An automatic cart reads tags in the floor with an RFID head, which has to hang at the right height under the frame. Design what holds it.

- Frame: an aluminium rail with a vertical face 40 mm high. A T-slot for M6 nuts runs along its middle, 154 mm over the floor.
- Reader: 80 x 80 x 40 mm, 300 g, sensing face down. Its top must lie 80 mm over the floor. Two M4 threads in the top, 56 mm apart across the cart, lie on its centre line.
- The reader stands clear of the rail's face, by at least 5 mm.
- Its screws must be reached from above, so that it comes off while this part stays in place.
- The cart shakes over floor joints; the reader must not turn or nod.
- Sixty a year, indoors.

An angle with one bend is enough. One leg lies on the rail, and the other forms a shelf 74 mm below the slot, with the reader hanging under it.

It is laser-cut from 3 mm 5052-H32, which folds without cracking and needs no paint indoors. The load is only 3 N at 48 mm from the rail, so the sheet is chosen for stiffness against shaking.

The bracket is 80 mm wide, like the reader. Two 6.6 mm holes, 56 mm apart, take M6 screws into the slot, so it cannot turn as it could on one. The upright leg is 90 mm long and ends below the rail's top edge.

The shelf is 92 mm deep. Its two 4.5 mm holes lie 48 mm out, which starts the reader 8 mm from the rail, past the outside of the bend. The M4 screws go in from above, where the shelf is open.

The part in CadQuery (millimetres):

```python
"""Reader bracket. About the rail's slot, +y downward."""

import cadquery as cq

GAUGE_11 = 3.04
PLATE_6 = 6.35
CLEAR = {3: 3.4, 4: 4.5, 5: 5.5, 6: 6.6, 8: 9, 10: 11}
HALF = 20
CASTER_HIGH = 128
FRAME_LOW = CASTER_HIGH + PLATE_6
FRAME_MID = FRAME_LOW + HALF
READER, READER_TOP, READER_SCREWS, READER_BRACKET = (80, 80, 40), 80, 56, (80, 90, 92)


def angle_section(plane, u, v, t):
    """Bent sheet: two legs from the plane's origin."""
    return (
        cq.Workplane(plane)
        .moveTo(2 * t, 0)
        .lineTo(u, 0)
        .lineTo(u, t)
        .lineTo(2 * t, t)
        .tangentArcPoint((t, 2 * t), relative=False)
        .lineTo(t, v)
        .lineTo(0, v)
        .lineTo(0, 2 * t)
        .tangentArcPoint((2 * t, 0), relative=False)
        .close()
    )


def shelf_plane(y):
    """For a flange that is bent up from a flat at this y."""
    return cq.Plane(origin=(0, y, 0), xDir=(0, -1, 0), normal=(-1, 0, 0))


READER_DROP, READER_OUT = FRAME_MID - READER_TOP, READER_BRACKET[2] - READER[1] / 2 - 4

bracket = angle_section(shelf_plane(READER_DROP), *READER_BRACKET[1:], GAUGE_11).extrude(
    READER_BRACKET[0] / 2, both=True
)

flat_holes = (
    cq.Workplane("XY")
    .rarray(READER_SCREWS, 1, 2, 1)
    .circle(CLEAR[6] / 2)
    .extrude(GAUGE_11)
)
flange_holes = (
    cq.Workplane("XZ", origin=(0, READER_DROP, READER_OUT))
    .rarray(READER_SCREWS, 1, 2, 1)
    .circle(CLEAR[4] / 2)
    .extrude(GAUGE_11)
)

result = bracket.cut(flat_holes).cut(flange_holes)
```
